Please design one housing that serves on both sides of a drive wheel. Datum: the axle's axis and the wheel's middle plane.

The bearing is 140 mm outside and lies from 111 to 144 mm; on one side it must be free to float 2 mm each way. A lip seal, 120 x 12 mm, sits between wheel and bearing. A cover, 184 mm across, closes the far side with six M8 bolts on a 164 mm circle; its spigot will be made to suit. The frame's plate is 230 mm above the axis, tapped for two M20 bolts 236 mm apart along the cart and 130 mm from the wheel's middle plane (128 where the bearing floats), between stop bars 278 mm apart.

The wheel ends at 90 mm, and the gearbox's bolts begin at 190. Each housing carries up to 55 kN upward, 10 kN fore and aft and, where the bearing is fixed, 20 kN sideways. Dust, regreasing in place. 160 a year.

A deep bracket with a round bore and a flat foot is a natural casting. Ductile iron takes the bending, and 160 a year pays for a pattern.

It is 66 mm wide. On the wheel side a 14 mm lip holds the seal and stops the bearing; the 140 mm bore then runs 52 mm, leaving 17 to 19 beyond the bearing for a spigot, long or short, so one casting serves as fixed or floating. The ring wall is about 25 mm.

A 110 x 76 mm window lightens the 170 mm waist and leaves two legs of about 30 mm. The sideways push bends them most: 20 kN x 186 mm gives about 90 MPa. At the foot it asks 139 kN of two M20 bolts that clamp with about 250.

The foot is 275 mm long and 30 thick, with milled lands for the washers. Draft runs from mid-width, 1° on the outside and 2° in the window. A tapped M6 hole leads grease to the bore, where it meets the bearing's outer ring; the bearing must be one with a grease groove and holes in that ring (W33).

The model, in build123d:

```python
"""Bearing housing: z runs along the axle, away from the wheel, and y up to the frame.

z = 0 is the face toward the wheel; it lies 97 from the wheel's middle plane where the bearing is fixed, and 95 where it floats.
"""

import math
from build123d import *

SIDES = (-1, 1)
HEIGHT = 550
DECK_T = 10
WEB_H = 100
FLANGE_T = 10
WEB_Z = HEIGHT - DECK_T - WEB_H
FRAME_Z = WEB_Z - FLANGE_T
WHEEL_D = 350
AXLE_Z = WHEEL_D / 2
BEARING_OD = 140
SPACER_D = 95
HOUSING_SEAL = (SPACER_D, 120, 12)
HOUSING_W, HOUSING_LIP, HOUSING_R, HOUSING_DRAFT = 66, 14, 95, 1
FOOT_L, FOOT_T, FOOT_PITCH, HOUSING_WAIST = 275, 30, 236, 170
LAND_FROM, LAND_R, LAND_DEPTH = 98, 9, 2  # milled lands under the bolts' washers
HOUSING_WINDOW, HOUSING_WINDOW_Y = (110, 76), 148
COVER_PCD = 164
COVER_BOLTS = 6
COVER_TAP = 18
NIPPLE_ANGLE = -30
DRIVE_SEAT_T = 25
DRIVE_SEAT_Z = FRAME_Z - DRIVE_SEAT_T
HOUSING_H = DRIVE_SEAT_Z - AXLE_Z
BELOW = (Align.CENTER, Align.CENTER, Align.MAX)


def turn(points, mode=Mode.ADD):
    """Revolves a half section about z."""
    with BuildSketch(Plane.XZ) as half:
        Polygon(*points, align=None)
    revolve(half.sketch, Axis.Z, mode=mode)


def drill(d, places, depth=None, plane=Plane.XY):
    """Holes square to a plane: right through, or from the plane down to a depth."""
    with BuildSketch(plane) as holes:
        with Locations(*places):
            Circle(d / 2)
    extrude(holes.sketch, amount=-(depth or 60), both=depth is None, mode=Mode.SUBTRACT)


def blind_thread(d, pitch, places, depth, plane):
    """Tapped holes with their core drilled three pitches deeper."""
    drill(d, places, depth, plane)
    core, floor = (d - pitch) / 2, depth + 3 * pitch
    with Locations(*[plane.location * Pos(*p) for p in places]):
        Cylinder(core, floor, align=BELOW, mode=Mode.SUBTRACT)
    with Locations(*[plane.location * Pos(*p, -floor) for p in places]):
        Cone(0, core, 0.6 * core, align=BELOW, mode=Mode.SUBTRACT)


def circle(diameter, count, start=0):
    return [(diameter / 2 * math.cos(a), diameter / 2 * math.sin(a)) for a in (math.radians(start + 360 * k / count) for k in range(count))]


def pair(pitch, x=0, y=0):
    return [(x + s * pitch / 2, y) for s in SIDES]


NIPPLE = Pos(0, 0, HOUSING_W / 2) * Rot(0, 0, NIPPLE_ANGLE) * Pos(HOUSING_R, 0) * Rot(0, 90, 0)


def housing_casting(stock=0):
    """The housing as cast, parted at mid width; stock lies on its foot and on its cover face."""
    under, half = HOUSING_H - FOOT_T - LAND_DEPTH, HOUSING_W / 2
    with BuildSketch(Plane.XY.offset(half)) as outline:
        Circle(HOUSING_R)
        Rectangle(HOUSING_WAIST, under, align=(Align.CENTER, Align.MIN))
        with Locations((0, under)):
            Rectangle(FOOT_L, HOUSING_H - under + stock, align=(Align.CENTER, Align.MIN))
        fillet(outline.vertices().filter_by_position(Axis.Y, under - 1, under + 1), 6)
    extrude(outline.sketch, amount=half + stock, taper=HOUSING_DRAFT)
    extrude(outline.sketch, amount=-half, taper=HOUSING_DRAFT)
    for z, way in ((0, 1), (HOUSING_W + stock, -1)):
        grow = 2 * abs(z - half) * math.tan(math.radians(2 * HOUSING_DRAFT))
        with BuildSketch(Plane.XY.offset(z)) as opening:
            with Locations((0, HOUSING_WINDOW_Y)):
                RectangleRounded(HOUSING_WINDOW[0] + grow, HOUSING_WINDOW[1] + grow, 20 + grow / 2)
        extrude(opening.sketch, amount=way * abs(z - half), taper=2 * HOUSING_DRAFT, mode=Mode.SUBTRACT)


with BuildPart() as housing:
    housing_casting(2)
    with Locations((0, -HOUSING_R - 5, 0)):
        Box(FOOT_L + 10, HOUSING_H + HOUSING_R + 5, HOUSING_W, align=(Align.CENTER, Align.MIN, Align.MIN), mode=Mode.INTERSECT)
    seat, lip = BEARING_OD / 2, HOUSING_SEAL[1] / 2
    turn([(0, 0), (lip + 1, 0), (lip, 1), (lip, HOUSING_LIP), (seat, HOUSING_LIP), (seat, HOUSING_W - 1), (seat + 1, HOUSING_W), (0, HOUSING_W)], Mode.SUBTRACT)
    blind_thread(8, 1.25, circle(COVER_PCD, COVER_BOLTS), COVER_TAP, Plane.XY.offset(HOUSING_W))
    underside, bolts = Plane.XZ.offset(FOOT_T - HOUSING_H), pair(FOOT_PITCH, 0, HOUSING_W / 2)
    drill(22, bolts, plane=underside)
    with BuildSketch() as lands:
        with Locations(*pair(2 * LAND_FROM + FOOT_L, 0, HOUSING_H - FOOT_T - LAND_R)):
            SlotCenterToCenter(FOOT_L, 2 * LAND_R)
    extrude(lands.sketch, amount=HOUSING_W, mode=Mode.SUBTRACT)
    drill(6, [(0, 0)], 10, Plane(NIPPLE))  # tapped M6 for the grease nipple
    drill(5, [(0, 0)], 30, Plane(NIPPLE))

result = housing.part
```
